A robot's torso turns on a crossed roller ring, and this part drives it from below. Heights are measured down from the underside of the ring's inner race.

1. Inner race: 80 mm bore, ten M5 threads on a 97 mm circle. The outer race begins at 124 mm diameter.
2. A fixed deck with a 133 mm hole reaches down to 8 mm.
3. The belt has 5 mm pitch, is 15 mm wide and is centred at 24 mm. Its 24-tooth motor pulley turns at 30 rpm; the torso needs 7.5 rpm and 20 N m at peak.
4. A slip ring with a 68 mm flange sits at 21 mm, on three M3 screws on a 61 mm circle. Its 30 mm stub points down.
5. An encoder ring, 40 mm bore and 12 mm high, hangs below the belt.
6. A 6 mm stop pin stands at 68 mm radius.
7. A fixed plate lies at 53 mm.
8. Twenty a year.

30 rpm down to 7.5 rpm is 4:1, so the pulley has 96 teeth and measures 151.65 mm over them. At peak the belt pulls 20 / 0.0764 = 262 N.

One turned piece of 6061-T6 carries everything that must run true to the ring: a 3 mm spigot in the race, the teeth, the slip ring's seat and a 40 mm spigot for the encoder ring.

Above the teeth the body narrows to 114 mm. It passes the deck's hole with 9.5 mm to spare and stays clear of the outer race. The toothed band is 18 mm high for the 15 mm belt and has no flanges, so the belt slips on from below. Ten screws enter from below, with their heads sunk 7 mm.

The grooves are narrow, so they are milled half from each side. A 12 mm floor holds the slip ring's threads, and a 32 mm bore lets the stub through.

CAD program (CadQuery, mm):

```python
"""Turn pulley."""

import math
import cadquery as cq

LEAD = 0.4  # lead-in chamfer of turned edges
SLIP = 0.02
BOND = 0.04
PITCH = {3: 0.5, 4: 0.7, 5: 0.8, 6: 1, 8: 1.25}
CLEAR = {3: 3.4, 4: 4.5, 5: 5.5, 6: 6.6, 8: 9}
PIN_TIGHT = 0.02  # the hole of a pressed dowel is reamed this much under its size
TURN_PIN_D = 6


def circle_of(pcd, count, start=0):
    """Places evenly spaced on a bolt circle."""
    return [(pcd / 2 * math.cos(a), pcd / 2 * math.sin(a)) for a in (math.radians(start + 360 * k / count) for k in range(count))]


RING_BORE = 80
RING_INNER_PCD = 97
RING_SCREWS = 10
RING_FACE_D = 114
BELT_PITCH = 5
BELT_LINE = 0.57
TURN_TEETH = 96
PINION_TEETH = 24
TURN_PULLEY_D, PINION_D = (round(n * BELT_PITCH / math.pi - 2 * BELT_LINE, 2) for n in (TURN_TEETH, PINION_TEETH))
GROOVE_W, GROOVE_DEPTH, TOOTH_TIP_R, TEETH_H, PULLEY_DROP, PULLEY_SINK, PULLEY_FLOOR = 3.2, 2.2, 0.48, 18, 33, 7, 12
SLIP_RING_HOLES = circle_of(61, 3)
CABLE_BORE = 32
ENCODER_SEAT = 40
ENCODER_RING_H = 12
TURN_STOP_R = 68


def top(z):
    return cq.Workplane("XY", origin=(0, 0, z))


def under(z):
    """A face that looks down, with the same x; y runs the other way."""
    return cq.Workplane(cq.Plane((0, 0, z), (1, 0, 0), (0, 0, -1)))


def tap(body, face, spots, m, depth):
    """Blind threads, with the tap drill's run-out below."""
    body = body.copyWorkplane(face).pushPoints(spots).hole(m, depth)
    return body.copyWorkplane(face).pushPoints(spots).hole(m - PITCH[m], depth + 2 * PITCH[m])


def stepped(start, outside, bore=(), lead=LEAD):
    """Half section of a round piece: outside and bore as (diameter, up to z), from z = start; outer corners get a lead-in."""
    def wall(steps):
        return [(d / 2, z) for (d, end), begin in zip(steps, [start, *(z for _, z in steps)]) for z in (begin, end)]
    points = [*wall(outside), *reversed(wall(bore or [(0, outside[-1][1])]))]
    corners = []
    for a, b, c in zip([points[-1], *points], points, [*points[1:], points[0]]):
        before, after = cq.Vector(*b) - cq.Vector(*a), cq.Vector(*c) - cq.Vector(*b)
        if lead and b[0] and before.cross(after).z > 0 and min(before.Length, after.Length) > 3 * lead:
            corners += [cq.Vector(*b) - before.normalized() * lead, cq.Vector(*b) + after.normalized() * lead]
        else:
            corners.append(cq.Vector(*b))
    return cq.Workplane("XZ").polyline([(p.x, p.y) for p in corners]).close()


def pulley_groove():
    """One groove on the +x axis, with the corners that the radii take off the teeth beside it."""
    outside, half_width = TURN_PULLEY_D / 2, GROOVE_W / 2
    tip_y = half_width + TOOTH_TIP_R
    tip_x, root_x = math.sqrt((outside - TOOTH_TIP_R) ** 2 - tip_y**2), outside - GROOVE_DEPTH + half_width
    far_x = tip_x + 2 * GROOVE_DEPTH
    mid = TOOTH_TIP_R * math.sqrt(0.5)
    return (
        cq.Workplane("XY")
        .moveTo(root_x, -half_width)
        .threePointArc((root_x - half_width, 0), (root_x, half_width))
        .lineTo(tip_x, half_width)
        .threePointArc((tip_x + mid, tip_y - mid), (tip_x + TOOTH_TIP_R, tip_y))
        .lineTo(far_x, tip_y)
        .lineTo(far_x, -tip_y)
        .lineTo(tip_x + TOOTH_TIP_R, -tip_y)
        .threePointArc((tip_x + mid, mid - tip_y), (tip_x, -half_width))
        .close()
    )


low = -PULLEY_DROP
part = stepped(
    low - ENCODER_RING_H - 2,
    [(ENCODER_SEAT - BOND, low), (TURN_PULLEY_D, low + TEETH_H), (RING_FACE_D, 0), (RING_BORE - SLIP, 3)],
    [(CABLE_BORE, low + PULLEY_FLOOR), (70, 3)],
).revolve(360, (0, 0, 0), (0, 1, 0))

# HTD 5M, with rounded tips
groove = pulley_groove().extrude(TEETH_H).val()
part = part.cut(top(low).polarArray(0, 0, 360, TURN_TEETH).eachpoint(lambda loc: groove.moved(loc)))

part = tap(part, top(low + PULLEY_FLOOR), SLIP_RING_HOLES, 3, 8)
part = (
    part.copyWorkplane(under(low))
    .pushPoints(circle_of(RING_INNER_PCD, RING_SCREWS))
    .cboreHole(CLEAR[5], 10, PULLEY_SINK)
)
part = part.copyWorkplane(under(low)).pushPoints([(-TURN_STOP_R, 0)]).hole(TURN_PIN_D - PIN_TIGHT, 13)

result = part
```
